The blank for an empty server drive bay must show its part number once it is out of the server. We print a code 30 mm long and 5 mm high; you design what carries it. It goes on the flat plastic floor (PC-ABS) inside the open body, lengthwise, centred 11.2 mm right of the body's middle. Measured back from the body's front face, a lot label ends at 47.4 mm and the rear wall starts at 97 mm. A round pad, 11.8 mm across and 0.6 mm high, sits on the middle line at 52.5 mm. What you design must lie flat, clear of all three. Air at up to 45 °C flows over it. There is no rubbing and no load. One per blank, 500,000 a year.

The code sets the size. A label of 34 × 6.3 mm leaves 2 mm at each end and 0.65 mm along each side for print and cutting tolerance. Centred 11.2 mm from the middle line, its near edge is at 8.05 mm, 2.15 mm clear of the pad's edge at 5.9 mm. Its length fits easily in the 49.6 mm between the lot label and the rear wall.

I choose white PET film with an adhesive back, 0.1 mm thick in all. It lies flat on the floor and keeps its size at 45 °C. The labels are die-cut from the roll. The corners have a 1 mm radius, because square ones lift first in moving air.

CAD program (FreeCAD, mm):

```python
"""Part label. The origin is the middle of its adhesive face, not the body's front face; Y runs along the body."""

import FreeCAD as App
import Part
from FreeCAD import Vector

LABEL_T = 0.1
LABEL_W = 6.3
PART_LABEL_L = 34
PART_LABEL_R = 1

label = Part.makeBox(
    LABEL_W, PART_LABEL_L, LABEL_T, Vector(-LABEL_W / 2, -PART_LABEL_L / 2, 0)
)
corners = [e for e in label.Edges if abs(e.tangentAt(e.FirstParameter).z) > 0.99]
result = label.makeFillet(PART_LABEL_R, corners)

Part.show(result)
```
